A machine of up to 1.6 t is moved by fork truck, from the front or from the rear. Under its base run two lengthwise beams of 80 mm square tube, 1,856 mm long, their undersides 120 mm above the floor. Each needs a guide beneath it that takes a fork 125 mm wide and 50 mm thick and keeps the machine from sliding or tipping off. The weight lies off centre, toward a cabinet on one side, so up to about 11 kN rests on one fork. The guide must stay clear of an uneven floor. Hands come near its mouths when the truck is lined up. Make four a year.

A closed tube holds the fork on all four sides, so the machine can neither slide off sideways nor tip off. I use 160 x 80 mm hollow section with 4 mm walls in mild steel S235, welded under the beam. Inside it measures 152 x 72 mm, which leaves the fork 27 mm sideways and 22 mm in height to find its way in.

The fork lifts against the top wall directly below the beam, so the 11 kN passes straight up and the wall does not have to span it. The underside stays 40 mm above the floor.

At 1,740 mm the pocket runs under nearly the whole beam and is open at both ends, for entry from either side. It is sawn to length, and the edges of both mouths are ground off by 0.4 mm for the hands.

The part in FreeCAD (millimetres):

```python
"""Fork pocket."""

import FreeCAD as App
import Part
from FreeCAD import Vector

EDGE_BREAK = 0.4  # on cut edges that a hand meets
WALL = 4
POCKET, POCKET_Y = (160, 80), (560, 2300)


def span(pair):
    return pair[1] - pair[0]


def rounded_bar(length, size, high, radius):
    """Solid bar along x, about the origin, with its long edges rounded."""
    bar = Part.makeBox(length, size, high, Vector(-length / 2, -size / 2, -high / 2))
    long_edges = [e for e in bar.Edges if e.BoundBox.XLength > length / 2]
    return bar.makeFillet(radius, long_edges)


def tube(length, size, high, wall=WALL):
    """Hollow section along x, about the origin."""
    outside = rounded_bar(length, size, high, 2 * wall)
    inside = rounded_bar(length, size - 2 * wall, high - 2 * wall, wall)
    return outside.cut(inside)


def break_ends(part, length):
    """Breaks all edges of the two end faces."""
    ends = [e for e in part.Edges if abs(abs(e.CenterOfMass.x) - length / 2) < 0.001]
    return part.makeChamfer(EDGE_BREAK, ends)


length = span(POCKET_Y)
result = break_ends(tube(length, POCKET[0], POCKET[1]), length)
Part.show(result)
```
